An over-centre lever on a plastering machine is held in both end positions by a coil spring. Design the pin that carries the spring's moving end on the lever.

The lever is 9.5 mm thick, with a 6.6 mm hole for an M6 × 16 button screw from behind. The spring's eye, 8.1 mm in bore, turns on a shoulder screw with a shoulder 8 × 10 and an M6 thread 11 mm long. The far end of the spring is fixed so that its centre plane lies 23.5 mm outside the lever's outer face, and the spring must pull square.

The spring pulls with about 40 N as the lever swings through 69°. The pin sits in splashed mortar and must come off with a hex key. One per machine, 300 a year.

The spring's eye runs in the middle of a 10 mm shoulder, 5 mm beyond the pin's end. To bring it to 23.5 mm, the pin is 18.5 mm long.

Both screws share one M6 thread right through. The button screw reaches 6.5 mm in from the lever and the shoulder screw 11 mm from outside. Together that is 17.5 mm, so they stop 1 mm apart and each can tighten fully.

The diameter is 12.7 mm, a stock bar size, which gives a broad seat on the lever and a shoulder for the outer screw. Bending is 40 N × 23.5 mm = 0.94 N m, about 5 MPa in the hollow section. Strength plays no part, so free-cutting steel is the sensible choice: the pin is faced, drilled, tapped and parted off in one clamping. Zinc plating keeps off the damp.

The model, in FreeCAD:

```python
"""Spring pin."""

import FreeCAD as App
import Part
from FreeCAD import Vector

INCH = 25.4
SPRING_PIN = INCH / 2
SPRING_PIN_LONG = 18.5


def sleeve(outer, inner, z0, z1):
    base = Vector(0, 0, z0)
    body = Part.makeCylinder(outer / 2, z1 - z0, base)
    bore = Part.makeCylinder(inner / 2, z1 - z0, base)
    return body.cut(bore)


def make_spring_pin():
    return sleeve(SPRING_PIN, 6, 0, SPRING_PIN_LONG)


result = make_spring_pin()
Part.show(result)
```
